Three of these bars, end to end, carry the drive rack along a cutting table's side tube; 120 are needed a year. Sizes are from the tube's outer face, its top and the bar's front end. The 15 mm square rack, 2,238.4 long, stands against the bar 18 outboard, its upper face 24 up. Its twelve 5.8 holes start at 19.2, pitch 200, 5 below that face. A limit target sits 25 up and 5 inboard, on M4 threads at 331 and 355 in the first bar, 2,030 and 2,054 in the third. The wheels of the cutter's bridge run on a separate guide rail, 25 high, whose near face is 59.5 inboard; the bar is shimmed level with it, within 0.1. Guide rollers pass 35.5 inboard. A keeper roller runs underneath on the outermost 10 mm and can lift with 2,400 N for an instant. The tube has 6 mm walls and 9 mm corners.

Bright drawn flat, 50 × 25, already has the faces that the rack and roller need, so the bar is only sawn, drilled, countersunk and tapped. It is as long as one rack. Its width puts 18 outside the tube for the keeper roller and 32 on it, 3.5 clear of the guide rollers.

Five M6 countersunk screws, 538 apart, hold it down. They lie 17 inside the tube's face, clear of the rounded corner. If the roller lifts midway between two screws, the bar sees at most 2,400 × 538 / 4 = 323 N m, or 62 MPa.

The outer side has twelve M5 threads, 12 deep and 19 above the base, for the rack. Every bar gets both pairs of M4 threads for the limit target, so one drilling jig serves all three positions.

CAD program (CadQuery, mm):

```python
"""Left rack rail."""

import math
import cadquery as cq

PITCH = {3: 0.5, 4: 0.7, 5: 0.8, 6: 1, 8: 1.25, 16: 2}
TAP_DRILL = {3: 2.5, 4: 3.3, 5: 4.2, 6: 5, 8: 6.8, 16: 14}
CLEARANCE = {3: 3.4, 4: 4.5, 5: 5.5, 6: 6.6, 8: 9}
SUNK_HEAD = 2.24  # ISO 10642, times the thread
OVERTRAVEL = 40  # from a limit sensor's trip to the buffer; the bridge brakes from full speed in 26
X_TRAVEL = 6096 + 2 * OVERTRAVEL
X_HOME = 165
MODULE = 1.25
TOOTH_PITCH = math.pi * MODULE
RACK_TEETH = 570
RACK_HOLE = 5
RACK_SCREWS = 12
RACK_SCREW_PITCH = 200
RACK_L = RACK_TEETH * TOOTH_PITCH
RACK_HOLES = [RACK_L / 2 + (k - (RACK_SCREWS - 1) / 2) * RACK_SCREW_PITCH for k in range(RACK_SCREWS)]  # one close to each end
RAIL_Y = 132
RAIL_SCREWS = 5
RAIL_END = 44
RACK_RAIL = (-1050, 50, 25, 10)  # the left one is shimmed level with the guide rail, within 0.1
RACK_DROP = 1  # set at each screw with a step gauge that, on this side, stands on the guide rail
TRUCK_X = 990
X_SENSOR = (-62, 310)
DOG_L = 80
DOG_SCREW = 12


def blind_thread(part, face, places, d, depth):
    part = part.copyWorkplane(face).pushPoints(places).hole(d, depth)
    return part.copyWorkplane(face).pushPoints(places).hole(TAP_DRILL[d], depth + 3 * PITCH[d])


X_DOG_Y = [X_HOME + X_TRAVEL / 2 + s * (X_TRAVEL / 2 - OVERTRAVEL + DOG_L / 2) + X_SENSOR[1] for s in (-1, 1)]


def make_left_rack_rail():
    """Bright bar along Y, from the middle of its lower front edge."""
    x, w, h, screw_x = RACK_RAIL
    top = cq.Workplane("XY", origin=(0, 0, h))
    rack_side = cq.Workplane("ZY", origin=(-w / 2, 0, 0))

    pitch = round((RACK_L - 2 * RAIL_END) / (RAIL_SCREWS - 1))
    rail_screws = [(screw_x, RAIL_END + k * pitch) for k in range(RAIL_SCREWS)]
    p = (
        cq.Workplane("XY")
        .box(w, RACK_L, h, centered=(True, False, False))
        .copyWorkplane(top)
        .pushPoints(rail_screws)
        .cskHole(CLEARANCE[6], SUNK_HEAD * 6, 90)
    )
    p = blind_thread(p, rack_side, [(h - RACK_DROP - RACK_HOLE, y) for y in RACK_HOLES], 5, 12)
    stations = [(y + k * DOG_SCREW - RAIL_Y) % RACK_L for y in X_DOG_Y for k in (-1, 1)]
    return blind_thread(p, top, [(X_SENSOR[0] - TRUCK_X - x, y) for y in stations], 4, 10)


result = make_left_rack_rail()
```
